This is the left lifting handle of a 16 kg bench instrument, carried by two hands.

Datum: x outward from the centre plane, y rearward from the front, z from the bench.

- Steel side frame: outer face at x 102, with M4 nuts at (y 197.5, z 263.6) and (y 265.1, z 270.7). Its top edge is near z 285 at the front nut and 287 at the rear. Between the nuts, from y 215 to 245, a tab for a hood screw reaches out from it to x 117.5, at z 291 to 293; the handle must clear it.
- The plastic hood has a notch, 163.8 mm long, in its lower edge. The notch's top edge passes through y 229, z 291.3 and rises 6 degrees to the rear. The handle fills the notch and bears up under it.
- The hood's side is at x 134; the handle may stand out to x 140.
- Fingers come from below, in a recess of the side panel.
- Load: 320 N upward at x 127.
- Black, wiped with alcohol; 200 a year.

The load belongs in the steel frame and not in the hood, so the grip is a rail with two arms that reach inward to the nuts. Rail, arms and gussets make a shape that would need a mould with side actions. At 200 a year it is printed in PA12.

The rail is 163 mm long and 4.6 mm thick, with round ends, and follows the notch with 0.4 mm at each end. Its outer edge bows gently to about x 135.

The arms are 20 mm wide and 68 mm apart. Where the rail leaves them, 8.7 mm inboard of the load, stress is 320 × 8.7 / (40 × 4.6² / 6) = 20 MPa, under half of what printed PA12 bears.

Each arm ends in a 5 mm ear against the frame, with a 5 mm screw hole. A 10 mm way through the gusset lets washer and key in. The lift pries about the frame's top edge: 320 × 25 / 2 / 16 = 250 N at the rear screw, which suits M4.

CAD program (build123d, mm):

```python
"""Left handle grip."""

import functools
from build123d import *

UP = (Align.CENTER, Align.CENTER, Align.MIN)
CLEAR = {3: 3.4, 4: 4.5, 5: 5.5, 6: 6.6}  # clearance holes
GRIP_AT = (131.2, 229, 289)
GRIP_L = 163
GRIP_H = 4.6
GRIP_YAW = -1.5
GRIP_IN, GRIP_ARM_Y, GRIP_ARM_W, GRIP_EAR, GRIP_SCREW_Z = 118.5, 34, 20, (5, 30), -22  # two arms carry each grip from the side frame; their ears' thickness and depth
UPRIGHT_X = 102  # outer face of the steel side frame


def bore(at, way, d, depth, point=0):
    """A hole from a point along a direction; point is the height of the drill's cone, in diameters."""
    with Locations(Plane(at, z_dir=way)):
        Cylinder(d / 2, depth, align=UP, mode=Mode.SUBTRACT)
        if point:
            with Locations((0, 0, depth)):
                Cone(d / 2, 0, point * d, align=UP, mode=Mode.SUBTRACT)


GRIP_FOOT, GRIP_WASHER = UPRIGHT_X - GRIP_AT[0], (4.3, 9, 0.8)


@functools.cache
def make_right_grip():
    """A black finger rail that bears up under the hood's notch: y along it, x outward.
    Its origin stands at GRIP_AT on the machine, where the grip is tilted to rise 6 degrees to the rear. The left grip is its mirror image, with -x outward."""
    inner, half, (ear, depth) = GRIP_IN - GRIP_AT[0], GRIP_L / 2 + 1, GRIP_EAR
    with BuildPart() as grip:
        with BuildSketch(Plane.YZ):
            SlotOverall(GRIP_L, GRIP_H)
        extrude(amount=-inner, both=True)
        with BuildSketch(mode=Mode.PRIVATE) as plan:
            with BuildLine():
                ThreePointArc((-0.4, -half), (3.3, 0), (-0.4, half))
                Polyline((-0.4, half), (2 * inner, half), (2 * inner, -half), (-0.4, -half))
            make_face()
        extrude(plan.sketch.rotate(Axis.Z, GRIP_YAW), GRIP_H, both=True, mode=Mode.INTERSECT)
        for y in (GRIP_ARM_Y, -GRIP_ARM_Y):
            with BuildSketch(Plane.XZ.offset(-y)):
                Polygon((GRIP_FOOT, -depth), (GRIP_FOOT + ear, -depth), (inner - 1, -GRIP_H / 2 - 2), (inner, -GRIP_H / 2), (inner, GRIP_H / 2), (GRIP_FOOT, GRIP_H / 2), align=None)
            extrude(amount=GRIP_ARM_W / 2, both=True)
            bore((GRIP_FOOT, y, GRIP_SCREW_Z), (1, 0, 0), CLEAR[4] + 0.5, ear)
            bore((GRIP_FOOT + ear, y, GRIP_SCREW_Z), (1, 0, 0), GRIP_WASHER[1] + 1, -inner)
    return grip.part


result = mirror(make_right_grip(), Plane.YZ)
```
